- The panel closes the back of an instrument base, ties its two side plates together and carries the gas and power inlets.
- Datum: x from the middle, y = 0 at the panel's outer face with the inside negative, z from the bench.
- Side plates: inner faces at x = ±154.5, tops at z 160. M3 screws come through them at y −42, z 60 and 121.
- Floor sheet: top at z 30, with M3 screws from below at x −100, 0 and 100, y −13.
- Deck: 1.2 mm sheet, underside at z 156, rear edge at y −1.7. Spills on it must not run over the back.
- Two gas unions with 14 mm threads at x ±100, z 90; a power socket with an 8 mm thread at x −132, z 62.
- Load: a tug of 50 N on a hose.
- 150 a year.

To tie the side plates, the panel needs flanges that lie on them. I fold a 51 mm flange forward at each side, long enough to reach the screws 42 mm in. A 22 mm lip, 240 mm wide, turns in along the floor. The three folds also stiffen the wall against a tug on a hose.

The flanges stop at z 156 so that the deck can lie over them. The wall itself goes on to z 164, 6.8 mm above the deck's top, and forms an upstand against spills. It needs sealant along the deck's edge. Between the bends of the flanges the wall is only 303 mm wide. Carried up at that width it would stop 3 mm short of each side plate, and a spill could run out over the back at both corners. So from z 157 up an ear at each end widens it to 308 mm. The 0.5 mm left at each side keeps the ears off the side plates when the bends vary. I ask the deck's designer to run the sealant up these two gaps as well, to the side plates' tops at z 160. A 1 mm slit parts each ear from the flange below, so that the flange can be bent; it ends 0.2 mm below the deck's top.

The sheet is 5052-H32, 1.5 mm thick, laser-cut, bent at 1.5 mm inner radius and powder-coated. Seven 4.2 mm holes take pressed-in M3 nuts. The inlets get 14.2 and 8.2 mm holes, 0.2 mm over their threads.

The part in OpenSCAD (millimetres):

```openscad
// Rear panel. y = 0 is the outer face.

$fn = 96;

WIDTH = 335;
BOTTOM = 28;
SIDE_T = 13;
INNER = WIDTH / 2 - SIDE_T;
CHASSIS_T = 2;
PANEL_T = 1.5;
CORNER_R = 2;
FLOOR = BOTTOM + CHASSIS_T;
UNDER_DECK = 156;
REAR_Y = 462;
REAR_TOP = 164;
// the upstand's ears: over a slit above each flange, and short of the side plates
EAR_Z = UNDER_DECK + 1;
EAR_GAP = 0.5;
REAR_SCREW_Y = 420;
REAR_SCREW_ZS = [60, 121];
REAR_FLANGE = 51;
REAR_LIP = 22;
REAR_LIP_HALF = 120;
LAP_XS = [-100, 0, 100];
REAR_LAP_Y = 449;
BULKHEADS = [[100, 90], [-100, 90]];  // gas in, gas to the head
BULKHEAD_D = 14;
JACK_AT = [-132, 62];
CLINCH_M3 = 4.2;  // shank
SIDES = [1, -1];

half = INNER;
knee = 2 * PANEL_T;

function arc(centre, r, from, to, steps = 24) =
    [for (i = [0:steps])
        let (a = from + (to - from) * i / steps)
        centre + r * [cos(a), sin(a)]];

// Section of a sheet bent at the origin, with one leg along -x and one along +y.
module bent(x_leg, y_leg, t, r) {
    centre = [-r - t, r + t];
    polygon(concat(
        [[-x_leg, 0]],
        arc(centre, r + t, -90, 0),
        [[0, y_leg], [-t, y_leg]],
        arc(centre, r, 0, -90),
        [[-x_leg, t]]
    ));
}

module wall() {
    ear = half - EAR_GAP;
    difference() {
        union() {
            translate([-(half - knee), FLOOR + knee])
                square([2 * (half - knee), REAR_TOP - CORNER_R - FLOOR - knee]);
            hull() {
                translate([-ear, EAR_Z])
                    square([2 * ear, REAR_TOP - CORNER_R - EAR_Z]);
                for (s = SIDES)
                    translate([s * (ear - CORNER_R), REAR_TOP - CORNER_R])
                        circle(CORNER_R);
            }
        }
        for (p = BULKHEADS)
            translate(p) circle(BULKHEAD_D / 2 + 0.1);
        translate(JACK_AT) circle(4.1);
    }
}

module side_flange() {
    translate([half, 0, FLOOR + knee])
        linear_extrude(UNDER_DECK - FLOOR - knee)
            mirror([0, 1])
                bent(2 * knee, REAR_FLANGE, PANEL_T, PANEL_T);
}

module lip() {
    translate([0, 0, FLOOR])
        rotate([90, 0, 90])
            linear_extrude(2 * REAR_LIP_HALF, center = true)
                bent(REAR_LIP, 2 * knee, PANEL_T, PANEL_T);
}

difference() {
    union() {
        rotate([90, 0, 0]) linear_extrude(PANEL_T) wall();
        side_flange();
        mirror([1, 0, 0]) side_flange();
        lip();
    }
    for (s = SIDES, z = REAR_SCREW_ZS)
        translate([s * half, REAR_SCREW_Y - REAR_Y, z])
            rotate([0, 90, 0])
                cylinder(h = 2 * knee, r = CLINCH_M3 / 2, center = true);
    for (x = LAP_XS)
        translate([x, REAR_LAP_Y - REAR_Y, FLOOR])
            cylinder(h = 2 * knee, r = CLINCH_M3 / 2, center = true);
}
```
